- Closes the board's room at the back of a sensor housing, for good.
- Datum: z = 0 at the housing's back face, measured inwards; y = 0 on the sensor's axis.
- Opening: a half circle of 9.6 mm radius about the axis, then straight sides to a square end at y 17.1.
- Rebate round it: 10.5 mm radius, end at y 18.0, corners of 3 mm, 1.6 mm deep. The rim has a notch 4 mm wide at y 6, on the +x side only.
- Nothing may stand out beyond the back face.
- Inside: terminal ends at z 3.9, the board's underside at z 5.5. No melt or flash may reach them.
- 1 m of water outside, pressure washing, -40 to +95 °C.
- Yearly need: 300,000.

A gasket would need screws and room for them, so the cover is welded: PBT-GF30 to match the housing, in a laser-transparent grade.

Its plate is 1.2 mm thick and follows the rebate with 0.1 mm of play all round. The rebate is 1.6 mm deep, which leaves 0.4 mm under the plate. A weld rib 0.6 mm wide and 0.55 mm high fills that and melts by 0.15 mm as the cover comes flush.

A second rib further in, 1 mm wide and 2 mm high, enters the opening with about 0.3 mm to spare. It guides the cover into place and stands between the melt and the board. It ends at z 3.2, 2.3 mm short of the board.

One metre of water presses on some 540 mm² with only 5 N. The mould's gate goes at the edge facing the notch, where its scar cannot foul the rim.

The part in OpenSCAD (millimetres):

```openscad
// Cover.

$fn = 96;

PLAY = 0.2;  // of moulded pieces in their seats, on the diameter
// a weld rib, and how much more of it melts away as its lid is set down
WELD_W = 0.6;
WELD_H = 0.4;
WELD_MELT = 0.15;
NECK_R = 11.5;
NECK_END = 19;
BAY_WALL = 2;
COVER_RIM = 1;
COVER_T = 1.2;
COVER_RIB = 2;
BOARD_GAP = 0.2;
eps = 0.01;

// The housing's back part, drawn in by inset.
module neck_outline(inset) {
    r = NECK_R - inset;
    end = NECK_END - inset;
    corner = 4 - inset;
    hull() {
        circle(r);
        for (x = [corner - r, r - corner])
            translate([x, end - corner]) circle(corner);
    }
}

// A rib along the neck's outline, standing on the cover.
module rib(inset, width, height) {
    translate([0, 0, COVER_T - eps])
        linear_extrude(height + eps)
            difference() {
                neck_outline(inset);
                neck_outline(inset + width);
            }
}

// The outer rib is welded to the rebate; the inner one leads it in and keeps the melt from the board
module cover() {
    linear_extrude(COVER_T) neck_outline(COVER_RIM + PLAY / 2);
    rib(BAY_WALL + BOARD_GAP, 1, COVER_RIB);
    rib(COVER_RIM + PLAY, WELD_W, WELD_H + WELD_MELT);
}

cover();
```
